- Holds a laser diode, its focusing lens and a line lens on one axis, and carries 5 W of heat away.
- Datum: front face of the diode's flange, z forwards. The flange is 9 mm across and 1.5 mm thick; the can ahead of it is 6.7 mm across and 3.5 mm long.
- Behind: a retaining ring with a 4 mm long M12 × 0.5 thread ends at z = -7 and presses on the flange.
- Ahead: a lens barrel, M9 × 0.5 and 6 mm long, stands at z = 6.5 and moves 0.5 mm each way. A spring 8.2 mm across pushes it from z = 2.
- Outside: a 10 mm aluminium mount with a 16 mm bore, front face at z = 7. The holder is turned in it once, then locked by a set screw.
- A line-lens cell with a 13 mm socket, 5.5 mm deep, starts at z = 8 and must shift 0.5 mm sideways.
- 2,000 a year.

Every neighbour is round and on one axis, so this is a turned part. Brass C360 cuts fine threads cleanly and conducts the diode's heat well.

The flange sits in a 9.04 mm bore against a shoulder, with a 7 mm bore clearing the can. Behind it is the M12 × 0.5 thread, with 1 mm of plain bore at its end so the tool can run out. In front, an 8.5 mm bore takes the spring, then 8 mm of M9 × 0.5 thread gives the barrel its travel and still covers it at both ends.

The body is 15.96 mm across, so it turns in the mount and passes heat over the full 10 mm. An 18 mm collar, 1 mm thick, sets its depth against the mount and gives the cell a flat seat. The 5 mm spigot ahead is 11.96 mm across, which leaves the cell just over 0.5 mm all round, and 1.5 mm of wall outside the barrel thread.

The part in CadQuery (millimetres):

```python
"""Diode holder. z runs forwards from its rear end; the brief's datum, the front face of the diode's flange, is at z = SEAT_Z = 7."""

import cadquery as cq

HOLDER_D, HOLDER_L, COLLAR_D, COLLAR_Z, SPIGOT_D, SPIGOT_Z = 16, 20, 18, 14, 12, 15
DIODE_D = 9
FLANGE = 1.5
RETAINER_D = 12
RETAINER_L = 5.5
BARREL_D = 9
FINE = 0.5
CAN_BORE = 7
SPRING_Z = 9
REAR_TAP, FRONT_TAP = 5, 8  # thread lengths in the holder
SLIP = 0.04
EDGE = 0.3
SEAT_Z = RETAINER_L + FLANGE

result = (
    cq.Workplane("XY")
    .circle((HOLDER_D - SLIP) / 2).extrude(COLLAR_Z)
    .faces(">Z").workplane().circle(COLLAR_D / 2).extrude(SPIGOT_Z - COLLAR_Z)
    .faces(">Z").workplane().circle((SPIGOT_D - SLIP) / 2).extrude(HOLDER_L - SPIGOT_Z)
    .faces("<Z or >Z").edges().chamfer(EDGE)
    .faces("<Z").workplane().hole(RETAINER_D, REAR_TAP)
    .faces("<Z").workplane().hole(RETAINER_D - FINE, REAR_TAP + 1)
    .faces("<Z").workplane().hole(DIODE_D + SLIP, SEAT_Z)
    .faces("<Z").workplane().hole(CAN_BORE)
    .faces(">Z").workplane().hole(BARREL_D - FINE, HOLDER_L - SPRING_Z)
    .faces(">Z").workplane().hole(BARREL_D, FRONT_TAP)
)
```
